A portable chiller has two hose couplings on its side, and 3,000 of these pieces a year will hold them. Each joins one coupling outside the case to a hose fitting inside, and takes the user's pushing and pulling off the hose.

- Case side: 1.5 mm sheet with a 15 mm hole for the coupling. Measured from the hole's centre, it has countersunk holes for M3 × 8 screws at (10.5, −10.5) and (−10.5, 10.5).
- Coupling and hose fitting: both R 1/4 taper thread, each 8.5 mm deep in this piece, from opposite ends on one axis.
- The neighbouring port is 35 mm away, with the same piece behind it.
- Water or 20% glycol, 5 to 45 °C, up to 1.5 bar. Aluminium parts share the water.

The piece is a threaded passage with a flat face to screw against. Square acetal bar suits it: it is sawn to length, drilled and tapped, with no special tool. Acetal stands water and glycol, cuts clean threads and can't corrode aluminium in the loop, as brass could.

The block is 30 × 30 mm, which leaves 5 mm to its neighbour, and 26 mm long. The two fittings take 17 mm of the bore, so 9 mm stays between their ends and neither can bottom on the other as it tightens. Between the bore and the sides stand 8 mm of plastic, to bear the spreading force of a taper thread.

The two M3 holes lie on a diagonal, where a square has most room: nearly 7 mm from the bore and 3 mm from the sides. They are threaded 9 mm deep, and the screws reach in 6.5 mm. A small countersink keeps the first thread from lifting the face off the sheet.

CAD program (CadQuery, mm):

```python
"""Port block."""

import cadquery as cq

BOTH = (-1, 1)
M3_HOLE = 3.6
TAP_DEEP = 9
DRILL_DEEP = 12
BLOCK_SCREW = 10.5
BLOCK = 30
BLOCK_L = 26
PIPE_D = 13.16
BLOCK_HOLES = [(BLOCK_SCREW * s, -BLOCK_SCREW * s) for s in BOTH]

port = (
    cq.Workplane("XY")
    .box(BLOCK, BLOCK, BLOCK_L, centered=(True, True, False))
    .translate((0, 0, -BLOCK_L))
    .faces(">Z")
    .workplane(origin=(0, 0, 0))
    .hole(PIPE_D)
    .pushPoints(BLOCK_HOLES)
    .cskHole(3, M3_HOLE, 90, TAP_DEEP)
    .pushPoints(BLOCK_HOLES)
    .hole(2.5, DRILL_DEEP)
)

result = port
```
